This end bell joins a stepper motor's stator to the machine and holds the front bearing true to the stator within a rotor gap of 0.075 mm; 20,000 are needed a year. Measured forward from the stator's end face, it meets a 56.4 mm square stack with a 35 H6 bore (the rotor starts 2.5 mm inside), clears insulators 5.6 mm high, 50.3 mm across and 38.2 mm inside, seats a 22 × 7 mm bearing from 0.25 to 7.25 mm under 114 N sideways, then a wave washer to 7.7 mm and an M22 × 0.5 ring from there to 11.5 mm. At 11.5 mm lies the NEMA 23 face (57.15 mm square, pilot 38.1 × 1.6 mm, M4 screws on a 47.14 mm square), and four M3 tie screws with heads 5.6 mm wide and 2 mm high, 16 mm left and 25.6 mm above the axis seen from the front and every quarter turn on, must stay behind it.

The bell has to put the bearing on the stator's axis, so it registers in the bore itself. A spigot of 34.99 mm, 1.8 mm high, is turned in one chucking with the 22.01 mm bearing seat and stops 0.7 mm short of the rotor.

At this volume A380 is die-cast, with 1.5° of draft on flange and body, then turned on both sides and drilled. An octagonal room, 51.8 mm across and 8.6 mm deep, clears the insulators and leaves walls of about 2.3 mm at the stator.

The thread stops at 8.4 mm, so the washer lies in plain bore. The flange is 4.8 mm thick, and its corners stand free of the scalloped body to give the M4 nuts room. Pockets 2.5 mm deep, open to the edge, keep the tie screws' heads 0.5 mm behind the mounting face.

The part in CadQuery (millimetres):

```python
"""Front bell."""

from math import atan2, cos, degrees, hypot, radians, sin, tan
import cadquery as cq

FLANGE, FLANGE_T, FLANGE_R = 57.15, 4.8, 2.7
MOUNT_PITCH, MOUNT_D, MOUNT_MOUTH_D, MOUNT_CORED_D = 47.14, 5.1, 6, 4.6
PILOT_D, PILOT_H, PILOT_PLAY = 38.1, 1.6, 0.02
RELIEF_D, RELIEF_DEPTH = 48, 0.3
RECESS_D, RECESS_FLOOR_D, RECESS_DEPTH = 28.2, 25.8, 1
FRAME, SCALLOP, SCALLOP_R, EAR_R = 56.4, 18.7, 5, 2.2
BELL_L = 11.5
TIE_X, TIE_Y, TIE_HOLE_D = -16, 25.6, 3.2  # repeats every quarter turn, seen from the shaft end
POCKET_W, POCKET_OUT, POCKET_DEPTH = 6.8, 0.3, 2.5
STOCK, LEAD_IN = 0.5, 0.3
DRAFT = 1.5
CORE_DRAFT = 3
CAST_R = 0.6
BLEND_R = 0.5
ROOM, ROOM_R, ROOM_DEPTH = 51.8, 1.5, 8.6  # octagon for the end turns, across flats
BOSS_D, RING_BORE, RING_D = 26.4, 32.4, 37  # bearing boss and register ring
SPIGOT_H, SPIGOT_RELIEF = 1.8, 0.3  # bears in three sheets; its root radius lies behind the joint face
SHEET_T, STATOR_SHEETS = 0.5, 66
STACK_L = STATOR_SHEETS * SHEET_T
POLES = 8
BORE_D = 35
POLE_ANGLE = 360 / POLES
CORE_SHEETS = 26
CORE_L = CORE_SHEETS * SHEET_T
MAGNET_T = 2
SPACER_L = 2.75
BEARING_D = 22
BEARING_W = 7
SEAT_D, SPIGOT_D = BEARING_D + 0.01, BORE_D - 0.01  # the bearing's outer ring slides in its seat; the spigot enters the stator
WASHER_FITTED = 0.45
RING_THREAD = 22
RING_NOSE_L = 0.7
THREAD_MOUTH_D = 22.6
ROTOR_START = BELL_L + (STACK_L - 2 * CORE_L - MAGNET_T) / 2
FRONT_BEARING = ROTOR_START - SPACER_L - BEARING_W
RING_T = FRONT_BEARING - WASHER_FITTED
FRONT_PARTING = BELL_L - FLANGE_T
RING_TIP, CORED_R = -SPIGOT_H, SEAT_D / 2 - 0.4
RECESS_FLOOR = BELL_L + PILOT_H - RECESS_DEPTH
THREAD_END = BELL_L - RING_T + RING_NOSE_L


def polar(radius, angle):
    return radius * cos(radians(angle)), radius * sin(radians(angle))


def turned(point, angle):
    return polar(hypot(*point), degrees(atan2(point[1], point[0])) + angle)


def lean(height, angle):
    return height * tan(radians(angle))


MOUNTS = [turned((MOUNT_PITCH / 2, MOUNT_PITCH / 2), 90 * k) for k in range(4)]
TIES = [turned((TIE_X, TIE_Y), 90 * k) for k in range(4)]


def rounded_outline(corners):
    """A closed sketch through corners (x, y, radius)."""
    points = [c[:2] for c in corners]
    outline = cq.Sketch().polygon(points + points[:1])
    for x, y, radius in corners:
        if radius:
            outline = outline.vertices(cq.selectors.NearestToPointSelector((x, y, 0))).fillet(radius).reset()
    return outline


def revolved_section(points):
    """A half section through (radius, z) or (radius, z, corner radius), revolved about z."""
    section = rounded_outline([(*point, 0)[:3] for point in points])
    return cq.Workplane("XZ").placeSketch(section).revolve(360, (0, 0, 0), (0, 1, 0))


def frame_corners(grow=0):
    """The square with scalloped corners, which leave room for the mounting screws."""
    side, step = FRAME / 2 + grow, SCALLOP + grow
    quarter = [(side, step, EAR_R + grow), (step, step, SCALLOP_R - grow), (step, side, EAR_R + grow)]
    return [(*turned(c[:2], 90 * k), c[2]) for k in range(4) for c in quarter]


def octagon_corners(across, radius):
    return [(*polar(across / 2 / cos(radians(POLE_ANGLE / 2)), POLE_ANGLE * (k + 0.5)), radius) for k in range(POLES)]


def bell_room():
    """The room for the end turns, round the bearing boss and the register ring."""
    spread = lean(ROOM_DEPTH + STOCK, CORE_DRAFT)
    room = (
        cq.Workplane("XY", origin=(0, 0, -STOCK))
        .placeSketch(rounded_outline(octagon_corners(ROOM + 2 * lean(STOCK, CORE_DRAFT), ROOM_R)))
        .extrude(ROOM_DEPTH + STOCK, taper=CORE_DRAFT)
        .faces(">Z").edges().fillet(CAST_R)
    )
    groove, foot = ROOM_DEPTH - 1, RING_D / 2 + spread
    hub = revolved_section([
        (0, -STOCK), (BOSS_D / 2, -STOCK), (BOSS_D / 2 + lean(groove, CORE_DRAFT), groove, CAST_R),
        (RING_BORE / 2 - lean(groove - RING_TIP, CORE_DRAFT), groove, CAST_R), (RING_BORE / 2, RING_TIP),
        (RING_D / 2 - lean(SPIGOT_H, CORE_DRAFT), RING_TIP), (foot, ROOM_DEPTH, CAST_R), (foot + 1, ROOM_DEPTH),
        (foot + 1, ROOM_DEPTH + 0.2), (0, ROOM_DEPTH + 0.2)])
    return room, hub


def front_bell_casting():
    """The front bell as it leaves the die, with stock on the faces that are turned."""
    room, hub = bell_room()
    top, relief, pilot = BELL_L + STOCK, BELL_L - RELIEF_DEPTH, BELL_L + PILOT_H
    # Flange and body, drafted both ways from the flange's back
    flange = (
        cq.Workplane("XY", origin=(0, 0, FRONT_PARTING))
        .placeSketch(cq.Sketch().rect(FLANGE, FLANGE).vertices().fillet(FLANGE_R))
        .extrude(FLANGE_T + STOCK, taper=DRAFT)
    )
    body = (
        cq.Workplane("XY")
        .placeSketch(
            rounded_outline(frame_corners(-lean(STOCK, DRAFT))).moved(cq.Location((0, 0, -STOCK))),
            rounded_outline(frame_corners(lean(FRONT_PARTING, DRAFT))).moved(cq.Location((0, 0, FRONT_PARTING))),
        )
        .loft()
    )
    bell = flange.union(body).cut(room).union(hub)
    # Relief ring, pilot and the recess in it
    bell = bell.cut(revolved_section([(0, relief), (RELIEF_D / 2 - 0.1, relief), (RELIEF_D / 2 + 0.15, top), (0, top)]))
    bell = bell.union(revolved_section([
        (0, relief), (PILOT_D / 2 + STOCK + 0.2, relief), (PILOT_D / 2 + STOCK, pilot), (RECESS_D / 2, pilot, BLEND_R),
        (RECESS_FLOOR_D / 2, RECESS_FLOOR, BLEND_R), (0, RECESS_FLOOR)]))
    # Cored bore
    bell = bell.cut(revolved_section([
        (0, -STOCK), (CORED_R, -STOCK), (CORED_R - lean(RECESS_FLOOR + STOCK, 2), RECESS_FLOOR), (0, RECESS_FLOOR)]))
    # Mounting holes, cored from the face
    mouth = MOUNT_MOUTH_D + (MOUNT_MOUTH_D - MOUNT_CORED_D) * STOCK / FLANGE_T
    core = cq.Solid.makeCone(MOUNT_CORED_D / 2, mouth / 2, FLANGE_T + STOCK)
    for x, y in MOUNTS:
        bell = bell.cut(cq.Workplane(obj=core.moved(cq.Location((x, y, FRONT_PARTING)))))
    # Pockets for the tie screws' heads, open to the edge
    spread = 2 * lean(POCKET_DEPTH + STOCK, CORE_DRAFT)
    pocket = (
        cq.Workplane("XY", origin=(TIE_X, TIE_Y + POCKET_OUT + POCKET_W / 2, BELL_L - POCKET_DEPTH))
        .slot2D(2 * POCKET_W, POCKET_W, 90)
        .workplane(offset=POCKET_DEPTH + STOCK)
        .slot2D(2 * POCKET_W + spread, POCKET_W + spread, 90)
        .loft()
    )
    for k in range(4):
        bell = bell.cut(pocket.rotate((0, 0, 0), (0, 0, 1), 90 * k))
    return bell


def register_section():
    """What is turned off a bell to leave its joint face and the spigot that enters the stator's bore."""
    spigot = SPIGOT_D / 2
    return revolved_section([
        (0, 0), (BOSS_D / 2 + 1.5, 0), (BOSS_D / 2 + 1.5, -SPIGOT_H), (spigot - LEAD_IN, -SPIGOT_H), (spigot, LEAD_IN - SPIGOT_H),
        (spigot, SPIGOT_RELIEF), (RING_D / 2 + 1, SPIGOT_RELIEF), (RING_D / 2 + 1, 0), (FLANGE, 0), (FLANGE, -3), (0, -3)])


pilot, relief = BELL_L + PILOT_H, BELL_L - RELIEF_DEPTH
pilot_r, mouth = (PILOT_D - PILOT_PLAY) / 2, (THREAD_MOUTH_D - RING_THREAD) / 2
bell = front_bell_casting().cut(register_section())
# Mounting face and pilot
bell = bell.cut(revolved_section([
    (pilot_r - LEAD_IN, pilot), (pilot_r, pilot - LEAD_IN), (pilot_r, relief), (PILOT_D / 2 + 1.5, relief), (PILOT_D / 2 + 1.5, BELL_L),
    (FLANGE, BELL_L), (FLANGE, pilot)]))
# Bearing seat, and the thread for the preload ring in front of it
bell = bell.cut(revolved_section([
    (0, 0), (SEAT_D / 2 + LEAD_IN, 0), (SEAT_D / 2, LEAD_IN), (SEAT_D / 2, THREAD_END), (RING_THREAD / 2, THREAD_END),
    (RING_THREAD / 2, RECESS_FLOOR - mouth), (THREAD_MOUTH_D / 2, RECESS_FLOOR), (0, RECESS_FLOOR)]))
bell = bell.cut(cq.Workplane("XY").pushPoints(TIES).circle(TIE_HOLE_D / 2).extrude(BELL_L - POCKET_DEPTH))
# NEMA 23 mounting holes, drilled to size
bell = bell.cut(
    cq.Workplane("XY", origin=(0, 0, FRONT_PARTING)).pushPoints(MOUNTS).circle(MOUNT_D / 2).extrude(FLANGE_T)
)

result = bell
```
